To fill a chiller from a jug, the user lifts this flap by hand, without tools, and it should then rest open by itself. With x from the cabinet's centre, y forward from its rear face and z from the ground, its hinge pin lies at x 102, z 662.2, with a leaf 200 mm long centred on y 380 whose upper face is at z 662.8; the opening in the top cover runs from x 99.6 out through the cabinet's side at x 206.5, and from y 273 to 487, and the cover's top face is at z 664 with its edge 2.4 mm from the pin. Closed, it rests on a side panel's flat top at z 646 and must keep out a 12 mm finger; jug spills reach it, it carries only its own weight, and 1,500 are made a year.

The flap has to complete the cover's top and side, and stay open while both hands hold the jug. It is 1.2 mm DC01 steel, laser-cut, bent and powder-coated, with the hinge leaf spot-welded underneath.

It is 212 mm long, which leaves 1 mm at each end of the opening. The outer edge turns down 18 mm and then inward 10.5 mm, so it lands on the side panel with a flat hem.

The hinge edge mirrors the cover's: 2.4 mm from the pin, with the top face 1.8 mm above it. The two upper corners therefore meet after 180° − 2 × atan(1.8 / 2.4) = 106°. That is past upright, so the flap leans on the cover and needs no stay.

A notch 40 mm long and 8 mm high in the lower edge gives a fingertip something to lift. It is too low for a 12 mm finger to pass.

The part in build123d (millimetres):

```python
"""Hatch."""

from build123d import *

RIGHT = (1, 0, 0)
FORE = (0, 1, 0)
UP = (0, 0, 1)
CUT = Mode.SUBTRACT
HALF = 206.5
HEIGHT = 664
SKIN = 1.2
SIDE_HI = 646
SKIRT_HEM = 196
HINGE_X = 102
HINGE_GAP = 2.4
HATCH_Y = 380
HATCH_L = 212


def block(x, y, z, mode=Mode.ADD):
    """A box between two values on each axis."""
    with Locations((sum(x) / 2, sum(y) / 2, sum(z) / 2)):
        Box(abs(x[1] - x[0]), abs(y[1] - y[0]), abs(z[1] - z[0]), mode=mode)


def bent(axis, points, t, span, radius=None):
    """Sheet folded along a middle line, over a span along the axis."""
    plane = {RIGHT: Plane.YZ, FORE: Plane.XZ, UP: Plane.XY}[axis]
    with BuildPart() as sheet:
        with BuildSketch(Plane(Vector(axis) * min(span), plane.x_dir, plane.z_dir)):
            with BuildLine():
                FilletPolyline(*points, radius=radius or 1.5 * t)
            trace(line_width=t)
        extrude(amount=max(span) - min(span), dir=axis)
    return sheet.part


top, side, hem = HEIGHT - SKIN / 2, HALF - SKIN / 2, SIDE_HI + SKIN / 2
with BuildPart() as hatch:
    add(bent(FORE, [(HINGE_X + HINGE_GAP, top), (side, top), (side, hem), (SKIRT_HEM, hem)], SKIN, (HATCH_Y - HATCH_L / 2, HATCH_Y + HATCH_L / 2)))
    block((SKIRT_HEM, HALF), (HATCH_Y - 20, HATCH_Y + 20), (SIDE_HI, SIDE_HI + 8), CUT)  # finger notch

result = hatch.part
```
